Wanted: the piece that closes the outer end of a robot's shoulder drive. It clamps the output bearing's outer ring and holds the grease seal. Heights run outward from that ring's outer face.
- Bearing outer ring: Ø80, standing 1.1 mm out of the gear case
- Gear case: face at −1.1, twelve M5 on Ø100. The screws pass through this piece and the whole drive, and are drawn to about 10 kN each; heads Ø8.5.
- Rotary seal 58 × 72 × 7, running on a Ø58 sleeve
- A plate that turns relative to this piece has its inner face at +9
- All of it sits in a bore of 114, which also turns relative to it
- Grease on one side, dry air on the other
- 400 a year

The piece has two jobs on one axis, so it is turned from tube, and the holes are drilled in a jig.

For the clamping, a recess 1 mm deep and 80.03 mm across drops over the bearing's ring and centres on it. The case lies 1.1 mm down, so a 0.1 mm gap remains there. The screws bend the rim down over it. The force that this takes clamps the bearing's ring, which then cannot creep, and the rest goes into the case.

Each M5 head presses on π/4 × (8.5² − 5.5²) = 33 mm², which is about 300 N/mm² at 10 kN. That would dent 6061, so it is 7075-T6. The rim is 4 mm thick.

For the seal, a collar of 79 mm outside stands inside the ring of screw heads. Its 72 mm bore is 7 mm deep and ends on a 1 mm ledge, which stops the seal when it is pressed in. The collar ends at +8, 1 mm short of the turning plate. The 109.8 mm outside clears the bore by 2 mm all round.

The part in build123d (millimetres):

```python
"""J2 bearing ring. The brief's height 0, the outer face of the bearing's outer ring, lies at z = 54.8 here; z runs outward too."""

import math
from typing import NamedTuple
from build123d import *

STOCK = 2  # machining stock on cast faces and in cored bores
LEAD_IN = 0.5  # chamfer at the mouth of a bored seat
EDGE = 0.3  # chamfer on turned edges, and the break that the mill gives the rim of a faced casting
SLIP = 0.03  # play of a pilot, doubled on large ones and trunnions
PITCH = {3: 0.5, 4: 0.7, 5: 0.8, 6: 1, 10: 1.5, 13.16: 1.337}


class Bearing(NamedTuple):
    d: float
    od: float
    b: float


class CupSet(NamedTuple):
    """A strain wave component set with the parts that carry it. z = 0 is the circular spline's face on the motor's side."""
    od: float
    w: float
    pcd: float
    screw: int
    length: float
    pd: float
    boss: float
    boss_bore: float
    boss_pcd: float
    hub: tuple  # the wave generator's hub: diameter, height above the spline
    key: tuple  # width, length, depth in the shaft
    bearing: Bearing  # crossed roller
    seal: Bearing
    out: tuple  # the torque plate's screws and pins in the hub: circle and size; its pilot, its thickness, the dowels in its foot
    support: Bearing  # on the other side of the joint
    trunnion: tuple  # bore, pilot, flange, bolt circle
    v_ring: float
    n: int = 12

    @property
    def case_d(self):
        return self.od + 2 * CASE_SKIRT

    @property
    def left_v_ring(self):
        return self.support.od + 6

    @property
    def boss_t(self):
        return round(0.084 * self.pd, 1)

    @property
    def boss_z(self):
        return self.length - self.hub[1]

    @property
    def bearing_z(self):
        return self.boss_z + HUB_FLANGE

    @property
    def case_z(self):
        return self.bearing_z + self.bearing.b

    @property
    def plate_z(self):
        return self.case_z + self.seal.b + 2


HUB_FLANGE = 4
RING_RIM = 3
CASE_SKIRT = 1.5
J2_SET = CupSet(110, 14, 100, 5, 44, 81.28, 52, 26, 40, (31.4, 6.2), (5, 16, 3), Bearing(50, 80, 13), Bearing(58, 72, 7), (36, 6, 24, 8, 8),
                Bearing(80, 100, 10), (74, 85, 108, 98), v_ring=123)
SLOT_PLAY = (1, 0.02)  # of a dowel that only clocks a piece, along and across its slot
FLIP = Rot(180, 0, 0)
UPRIGHT = Location()
ABOVE = (Align.CENTER, Align.CENTER, Align.MIN)


class Holes(NamedTuple):
    """Like holes. Each place lies on the face, with its z out of the metal.
    kind: drill, tap (blind), tap through, ream, seat (flat floor), fit (bored to H7), sink (countersink), groove (inside a bore),
    face (stock cut away above the place) or collar (stock cut away round a spigot that stands on the place)."""
    kind: str
    d: float
    depth: float
    places: list


class Facing(NamedTuple):
    """A rectangle of stock that is milled away down to its place."""
    place: Location
    size: tuple
    depth: float = 2 * STOCK


class ShimSeat(NamedTuple):
    """A shallow slot with round ends, milled along a rib. Its place lies on the face, with its x along the rib."""
    place: Location
    size: tuple
    depth: float


class PinSlot(NamedTuple):
    """Takes a dowel of diameter d. Its place lies on the face, with its x in line with the pilot or the dowel that locates the piece."""
    place: Location
    d: float
    depth: float

    @property
    def size(self):
        return self.d + sum(SLOT_PLAY), self.d + SLOT_PLAY[1]


def spots(frame, z, points, flip=False):
    return [frame * Pos(u, v, z) * (FLIP if flip else UPRIGHT) for u, v in points]


def polar(d, angles):
    return [(d / 2 * math.cos(math.radians(a)), d / 2 * math.sin(math.radians(a))) for a in angles]


def circle(d, n, start=0):
    return polar(d, [start + 360 * k / n for k in range(n)])


def tap_drill(d):
    return round(d - PITCH[d], 1)


def cut_holes(holes):
    """Cuts a table of holes and faced places from the part that is being built."""
    for h in holes:
        if isinstance(h, Facing):
            with Locations(h.place):
                Box(*h.size, h.depth, align=ABOVE, mode=Mode.SUBTRACT)
            continue
        if isinstance(h, (PinSlot, ShimSeat)):
            length, width = h.size
            add(prism(h.place, band([(side * (length - width) / 2, 0, width / 2) for side in (-1, 1)]), -h.depth, 0.5), mode=Mode.SUBTRACT)
            continue
        r = h.d / 2
        profile = {"tap": lambda: [(r, 0.5), (r, -h.depth), (tap_drill(h.d) / 2, -h.depth), (tap_drill(h.d) / 2, -h.depth - 3 * PITCH[h.d])],
                   "fit": lambda: [(r + LEAD_IN, 0.5), (r + LEAD_IN, 0), (r, -LEAD_IN), (r, -h.depth)],
                   "sink": lambda: [(r, 0.5), (r, 0), (r - h.depth, -h.depth)],
                   "face": lambda: [(r, h.depth), (r, 0)],
                   "groove": lambda: [(r, 0), (r, -h.depth)],
                   "collar": lambda: [(r + 8, h.depth), (r + 8, 0)]}.get(h.kind, lambda: [(r, 0.5), (r, -h.depth)])()
        core = r if h.kind == "collar" else 0
        with Locations(*h.places):
            add(spun([(core, profile[0][1]), *profile, (core, profile[-1][1])]), mode=Mode.SUBTRACT)


def spun(profile):
    """The solid that a closed (r, z) profile sweeps about z."""
    return Solid.revolve(Face(Wire.make_polygon([(r, 0, z) for r, z in profile])), 360, Axis.Z)


def eased(profile, by=EDGE):
    """The profile with a chamfer on each outside corner."""
    points = [Vector(*p) for p in profile]
    sense = sum(a.cross(b).Z for a, b in zip(points, points[1:] + points[:1]))
    out = []
    for before, p, after in zip(points[-1:] + points, points, points[1:] + points[:1]):
        u, v = before - p, after - p
        if p.X > 0 and v.cross(u).Z * sense > 0 and abs(u.dot(v)) < 1e-6 and min(u.length, v.length) > 2.2 * by:
            out += [p + u.normalized() * by, p + v.normalized() * by]
        else:
            out.append(p)
    return [(round(p.X, 3), round(p.Y, 3)) for p in out]


def band(discs, inset=0):
    """The outline that a band takes round discs (u, v, radius), listed anticlockwise; toward a disc without radius it is bowed out."""
    discs = [(Vector(u, v), r and r - inset) for u, v, r in discs]
    pairs = list(zip(discs, discs[1:] + discs[:1]))
    normals = [(b - a).normalized().rotate(Axis.Z, -math.degrees(math.acos((r - s) / (b - a).length))) for (a, r), (b, s) in pairs]
    edges = []
    for ((a, r), (b, s)), before, after in zip(pairs, normals[-1:] + normals, normals):
        turn = math.degrees(math.atan2(before.cross(after).Z, before.dot(after))) % 360
        if not r:
            edges.append(Edge.make_tangent_arc(edges[-1] @ 1, edges[-1] % 1, b + after * s))
            continue
        edges.append(Edge.make_three_point_arc(a + before * r, a + before.rotate(Axis.Z, turn / 2) * r, a + after * r))
        if s:
            edges.append(Edge.make_line(a + after * r, b + after * s))
    return Wire(edges)


def prism(frame, outline, z0, z1):
    return Solid.extrude(Face(outline), (0, 0, z1 - z0)).moved(frame * Pos(0, 0, z0))


def through_holes(s, z, depth):
    """The ring of screws that clamps a cartridge's parts together and to its link."""
    return [Holes("drill", s.screw + 0.5, depth, spots(UPRIGHT, z, circle(s.pcd, s.n)))]


def bearing_ring_profile(s):
    """Clamps the crossed roller bearing's outer ring, which also centres it, and holds the lip seal."""
    z, pilot, seal = s.case_z, (s.bearing.od + SLIP) / 2, s.seal.od / 2
    rim, top = (s.od - 0.2) / 2, s.plate_z - 1
    return eased([(seal - 1.5, z), (pilot, z), (pilot, z - 1), (rim, z - 1), (rim, z + RING_RIM), (seal + 3.5, z + RING_RIM), (seal + 3.5, top), (seal, top), (seal, z + 1), (seal - 1.5, z + 1)])


def bearing_ring_holes(s):
    return through_holes(s, s.case_z + RING_RIM, RING_RIM + 1)


s = J2_SET
profile = bearing_ring_profile(s)
holes = bearing_ring_holes(s)

with BuildPart() as piece:
    with BuildSketch(Plane.XZ):
        with BuildLine():
            Polyline(*profile, close=True)
        make_face()
    revolve(axis=Axis.Z)
    cut_holes(holes)

result = piece.part
```
